Design the foot of a bench-top robot arm. Datum: mounting face z 0, arm axis at the centre.

- **Below:** four M8 button-head screws (head Ø14) at r 66, at 45° and every 90°; two 8 mm dowels, 7 mm proud, at r 66, 90° and 270°, whose spacing varies slightly.
- **Above:** the first joint sits at z 20.2 with a spigot Ø94 × 5. Ten M4 at r 52 stand 30° apart, none at 0° or 180°. A radial M3 lock screw enters at 0°, z 17.2.
- **Cable:** Ø9, entering at 180°, z 9, through a grommet for a 12 mm hole, with an inner lip Ø13.8 × 2. Its clamp has two M3, 19 mm apart, and holds the cable's centre 0.8 mm above its foot. An M4 earth screw and wire splices need room inside.

Stops load the foot with 186 Nm, tilting or twisting. Dust and splashes. 2,000 a year.

Nearly everything here is round about one axis, so I turn it from 6061-T6 and mill the rest.

The rim is Ø149. A Ø15 spot for each M8 head then leaves 1 mm to the rim outside and 1 mm to the Ø115 neck inside. Two scoops, cut down to z 8, open the slope around the bolt pairs. A tilting stop pulls one bolt with at most 186 / (2 × 0.066) = 1.4 kN, light for an M8 on 7 mm of metal.

One dowel gets a round hole. The other gets a slot 10 mm long that points at it, so the pair fixes the angle although its spacing varies. Both are blind.

Inside, a ledge at z 8.2 carries the cable clamp and earth screw, which puts the clamped cable level with its inlet. Within Ø64 the floor drops to 2 mm thick, which makes room for the splices and keeps the underside shut. A curved pocket in the ledge clears the grommet's inner lip. Untrimmed, the lip's top would still be in the way: it reaches z 15.9, and the joint's spigot comes down to z 15.2, an overlap of 0.7 mm. So once the grommet is in, and before the cable and the joint follow, I have 1 mm trimmed off the top of the lip. That leaves it at z 14.9, 0.3 mm under the spigot, and its sides and bottom still hold the grommet in the hole.

The model, in FreeCAD:

```python
"""Base plate."""

import FreeCAD as App
import Part
from FreeCAD import Vector
from math import radians, tan, cos, sin

SHOULDER_HEIGHT = 89.2
PORT_R, OUT = 57.5, 69
RIM = 4
BOLT, BOLT_LENGTH, BOLT_R, BOLT_PLACES = 4, 12, 52, 12
SPIGOT_R, ALIGN_LENGTH = 47, 12
ALIGN_DEPTH = 3
PITCH = {2: 0.4, 2.5: 0.45, 3: 0.5, 4: 0.7, 6: 1, 8: 1.25, 12: 1.5}
SHORT_THREAD = 5.5
SLIP = 0.02
BASE_R, BASE_RIM = 74.5, 8
BASE_FLOOR, LEDGE_R = 2, 32
BASE_HEIGHT = SHOULDER_HEIGHT - OUT
BASE_SLOPE_TOP, SCOOP_ANGLE, SCOOP_FILLET, SCOOP_CUTTER = 17, 56, 5, 16
BASE_BOLT_R, BASE_BOLTS, BASE_HOLE, BASE_SPOT, BASE_SEAT = 66, (45, 135, 225, 315), 8.5, 15, 7
BASE_DOWELS = (90, 270)
BASE_DOWEL = 8
DOWEL_SLOT = 10
INLET_ANGLE, INLET_Z, INLET_SEAT, INLET_HOLE, INLET_SPOT = 180, 9, 56.5, 12, 15
LEDGE = 8.2
MAIN_CLIP_R = 37.5
EARTH_R = 41
EARTH_ANGLE = 255
CLAMP_SCREWS = 19
LIP_POCKET, LIP_POCKET_SPAN = 4, 18  # width and angle


def taper(depth, angle):
    return depth * tan(radians(angle))


def polar(r, angle):
    return Vector(r * cos(radians(angle)), r * sin(radians(angle)), 0)


def pos(x, y, z):
    return App.Placement(Vector(x, y, z), App.Rotation())


def turn(axis, angle):
    return App.Placement(Vector(0, 0, 0), App.Rotation(axis, angle))


def around(r, angles, z=0):
    return [turn(Vector(0, 0, 1), a) * pos(r, 0, z) for a in angles]


def evenly(count, start=0):
    return [360 * (k + start) / count for k in range(count)]


def radial(r, angle, z):
    """A place whose z points away from the axis."""
    return around(r, [angle], z)[0] * turn(Vector(0, 1, 0), 90)


def half_section(corners):
    """Corners (r, z) or (r, z, chamfer) as a face to revolve about z."""
    points = []
    for k, (r, z, *edge) in enumerate(corners):
        corner = Vector(r, 0, z)
        if edge:
            for near in (corners[k - 1], corners[(k + 1) % len(corners)]):
                direction = Vector(near[0], 0, near[1]) - corner
                direction.normalize()
                points.append(corner + direction * edge[0])
        else:
            points.append(corner)
    return Part.Face(Part.makePolygon(points + [points[0]]))


def turned(corners):
    return half_section(corners).revolve(Vector(0, 0, 0), Vector(0, 0, 1), 360)


def outline(curves):
    edges = [c.toShape() for c in curves]
    return Part.Face(Part.Wire(Part.sortEdges(edges)[0]))


def tapped(size, depth):
    """A blind tapped hole below z = 0, with the tap drill two pitches deeper."""
    core_r, end = (size - PITCH[size]) / 2, -depth - 2 * PITCH[size]
    return turned([(0, 0), (size / 2, 0), (size / 2, -depth), (core_r, -depth), (core_r, end), (0, end - taper(core_r, 20))])


def put(shape, places):
    return [shape.transformed(place.toMatrix()) for place in places]


def bolt_angles():
    """A connection's screws: an even circle, less the two places in line with the alignment screw."""
    return [a for a in evenly(BOLT_PLACES) if a % 180]


def bolt_thread():
    return BOLT_LENGTH - RIM + 0.7


def align_place():
    return radial(PORT_R - 0.5, 0, -ALIGN_DEPTH)


def cut_connection(part, face):
    """The female half of a connection, below z = 0 of face: screw circle and alignment screw."""
    part = part.cut(put(tapped(BOLT, bolt_thread()), [face * p for p in around(BOLT_R, bolt_angles())]))
    screw = turned([(0, 4), (3.25, 4), (3.25, 0), (1.5, 0), (1.5, -ALIGN_LENGTH), (0, -ALIGN_LENGTH)])
    return part.cut(put(screw, [face * align_place()]))


BASE_FACE = pos(0, 0, BASE_HEIGHT)
INLET_PLACE = radial(INLET_SEAT, INLET_ANGLE, INLET_Z)
MAIN_CLIP = around(MAIN_CLIP_R, [INLET_ANGLE], LEDGE)[0]
MAIN_CLIP_SCREWS = [MAIN_CLIP * pos(0, side * CLAMP_SCREWS / 2, 0) for side in (1, -1)]
LIP_POCKET_R = SPIGOT_R - LIP_POCKET / 2 - 0.1
EARTH_PLACE = around(EARTH_R, [EARTH_ANGLE], LEDGE)[0]  # masked from the anodising
DOWEL_HOLE_PLACE, DOWEL_SLOT_PLACE = around(BASE_BOLT_R, BASE_DOWELS)


def base_profile():
    neck_r, bore_r = PORT_R, SPIGOT_R
    return [
        (0, 0), (BASE_R, 0, 0.5), (BASE_R, BASE_RIM - 0.5), (BASE_R - 1, BASE_RIM + 0.5), (neck_r, BASE_SLOPE_TOP), (neck_r, BASE_HEIGHT, 0.3),
        (bore_r, BASE_HEIGHT, 0.5), (bore_r, LEDGE), (LEDGE_R, LEDGE, 1), (LEDGE_R, BASE_FLOOR), (0, BASE_FLOOR),
    ]


def dowel_slot():
    """One dowel locates the base in a round hole. The other clocks it in this slot, which points at that hole and takes up the scatter of their distance."""
    r = BASE_DOWEL / 2 + SLIP
    x = DOWEL_SLOT / 2 - r
    face = outline([
        Part.LineSegment(Vector(-x, -r, 0), Vector(x, -r, 0)),
        Part.Arc(Vector(x, -r, 0), Vector(x + r, 0, 0), Vector(x, r, 0)),
        Part.LineSegment(Vector(x, r, 0), Vector(-x, r, 0)),
        Part.Arc(Vector(-x, r, 0), Vector(-x - r, 0, 0), Vector(-x, -r, 0)),
    ])
    return face.extrude(Vector(0, 0, BASE_RIM))


def base_scoop():
    """The slope is scooped out round each pair of bolts."""
    c = SCOOP_CUTTER / 2
    inner_r, outer_r = PORT_R + c + 0.02, BASE_R + 5
    curves = [
        Part.Arc(polar(r, -SCOOP_ANGLE), polar(r, 0), polar(r, SCOOP_ANGLE))
        for r in (inner_r - c, outer_r + c)
    ]
    for side in (1, -1):
        a = side * SCOOP_ANGLE
        inner, outer = polar(inner_r, a), polar(outer_r, a)
        out = polar(c, a + side * 90)
        curves += [
            Part.Arc(polar(inner_r - c, a), inner + polar(c, a + side * 135), inner + out),
            Part.LineSegment(inner + out, outer + out),
            Part.Arc(outer + out, outer + polar(c, a + side * 45), polar(outer_r + c, a)),
        ]
    scoop = outline(curves).extrude(Vector(0, 0, BASE_HEIGHT))
    return scoop.makeFillet(SCOOP_FILLET, [e for e in scoop.Edges if e.CenterOfMass.z < 0.01])


def lip_pocket():
    a, w = LIP_POCKET_SPAN / 2, LIP_POCKET / 2
    inner_r, outer_r = LIP_POCKET_R - w, LIP_POCKET_R + w
    curves = [Part.Arc(polar(r, -a), polar(r, 0), polar(r, a)) for r in (inner_r, outer_r)]
    for side in (1, -1):
        end = polar(LIP_POCKET_R, side * a) + polar(w, side * (a + 90))
        curves.append(Part.Arc(polar(inner_r, side * a), end, polar(outer_r, side * a)))
    return outline(curves).extrude(Vector(0, 0, BASE_HEIGHT))


part = turned(base_profile())
for scoop in put(base_scoop(), around(0, (0, 180), BASE_RIM)):
    part = part.cut(scoop)
part = part.cut(put(Part.makeCylinder(BASE_SPOT / 2, BASE_HEIGHT), around(BASE_BOLT_R, BASE_BOLTS, BASE_SEAT)))
part = part.cut(put(Part.makeCylinder(BASE_HOLE / 2, BASE_HEIGHT + 1, Vector(0, 0, -1)), around(BASE_BOLT_R, BASE_BOLTS)))
part = part.cut(put(Part.makeCylinder(BASE_DOWEL / 2, BASE_RIM), [DOWEL_HOLE_PLACE]))
part = part.cut(put(dowel_slot(), [DOWEL_SLOT_PLACE]))
part = part.cut(put(Part.makeCylinder(INLET_SPOT / 2, BASE_R - INLET_SEAT + 1), [INLET_PLACE]))
inlet_length = INLET_SEAT - LEDGE_R + 1
part = part.cut(put(Part.makeCylinder(INLET_HOLE / 2, inlet_length, Vector(0, 0, -inlet_length)), [INLET_PLACE]))
# room for the grommet's inner lip, whose top is trimmed by 1 mm to clear the joint's spigot
part = part.cut(put(lip_pocket(), around(0, [INLET_ANGLE], BASE_FLOOR)))
part = part.cut(put(tapped(3, SHORT_THREAD), MAIN_CLIP_SCREWS))
part = part.cut(put(tapped(4, SHORT_THREAD), [EARTH_PLACE]))
part = cut_connection(part, BASE_FACE)

result = part.removeSplitter()
Part.show(result)
```
